When a desktop robot arm is switched off, it lies in an upright cradle behind its shoulder. We need the piece that holds this cradle on the lid of the electronics box.

Requirements, from the point on the lid below the cradle's centre, x forward:
- The cradle is a block 23 mm thick fore and aft and 39.5 mm wide, with a flat underside. A 4.5 mm hole runs through it fore and aft, 6 mm above that underside.
- M3 threads in the box lie at x = -1.5, 39 mm to each side. The same screws hold the lid, and users undo them by hand.
- The arm presses with up to 20 N, 32 mm above the cradle's underside. As it lies at a slope, about 4.5 N of that pushes fore and aft.
- The arm's drum starts 26 mm ahead.
- 120 a year, used indoors.

The cradle must not tip fore and aft, so I stand it between two ears 23.3 mm apart, which leaves 0.15 mm a side. An M4 bolt goes through both ears and the cradle. Sideways, the block's own 39.5 mm wide underside keeps it upright on the plate.

The plate is 43 x 86 x 3.8 mm, with 3.4 mm holes over the two threads in the box. It is printed in PETG, flat, with the ears up, so nothing needs support. That puts the layers across the ears' bending, so the stress has to stay low. The push of 4.5 N at 32 mm is 144 N mm, or 12 N at the tip of a 12 mm high ear. At its root, 28 mm wide and 4.5 mm thick, that gives 1.5 MPa. Wedges beside the ears, 4.5 mm thick at the foot and 10.5 mm high, widen the root to 39.5 mm.

The model, in CadQuery:

```python
"""Cradle foot."""

import cadquery as cq

FIT = 0.15  # a side, between the cradle and the ears
CLEAR = {2: 2.4, 2.5: 2.9, 3: 3.4, 4: 4.5, 5: 5.5}  # clearance holes
COLUMNS = [(x, y) for x in (-93.5, -151.5) for y in (39, -39)]
CRADLE_X, CRADLE_T, CRADLE_WIDE = -92, 23, 39.5  # CRADLE_X is the cradle's centre, measured like COLUMNS from the axis of the arm's drum
CRADLE_FOOT, EAR_T, EAR_R, EAR_BASE, CRADLE_BOLT_Z = (43, 86, 3.8), 4.5, 6, 28, 6
CRADLE_FLARE = 10.5


def mirrored(half):
    """A closed outline from its half above the x axis."""
    return half + [(x, -y) for x, y in reversed(half)]


long, wide, thick = CRADLE_FOOT
foot = (
    cq.Workplane("XY")
    .box(long, wide, thick, centered=(True, True, False))
    .edges("|Z")
    .fillet(2)
    .faces(">Z")
    .workplane(origin=(0, 0, thick))
    .pushPoints([(x - CRADLE_X, y) for x, y in COLUMNS[:2]])
    .hole(CLEAR[3])
)

flare = (
    cq.Workplane("XZ")
    .polyline([(CRADLE_T / 2 + FIT, thick), (CRADLE_T / 2 + FIT + EAR_T, thick), (CRADLE_T / 2 + FIT + 1, thick + CRADLE_FLARE),
               (CRADLE_T / 2 + FIT, thick + CRADLE_FLARE)])  # flares beside the ears
    .close()
    .extrude(CRADLE_WIDE / 2, both=True)
)
ear = (
    cq.Workplane("YZ")
    .workplane(offset=CRADLE_T / 2 + FIT)
    .polyline([(y, x) for x, y in mirrored([(thick, EAR_BASE / 2), (thick + CRADLE_BOLT_Z + 2, EAR_BASE / 2 - 3),
                                            (thick + CRADLE_BOLT_Z + EAR_R, EAR_R)])])
    .close()
    .extrude(EAR_T)
)
for part in (flare, ear):
    foot = foot.union(part).union(part.mirror("YZ"))

bolt = (
    cq.Workplane("YZ")
    .center(0, thick + CRADLE_BOLT_Z)
    .circle(CLEAR[4] / 2)
    .extrude(long / 2, both=True)
)

result = foot.cut(bolt)
```
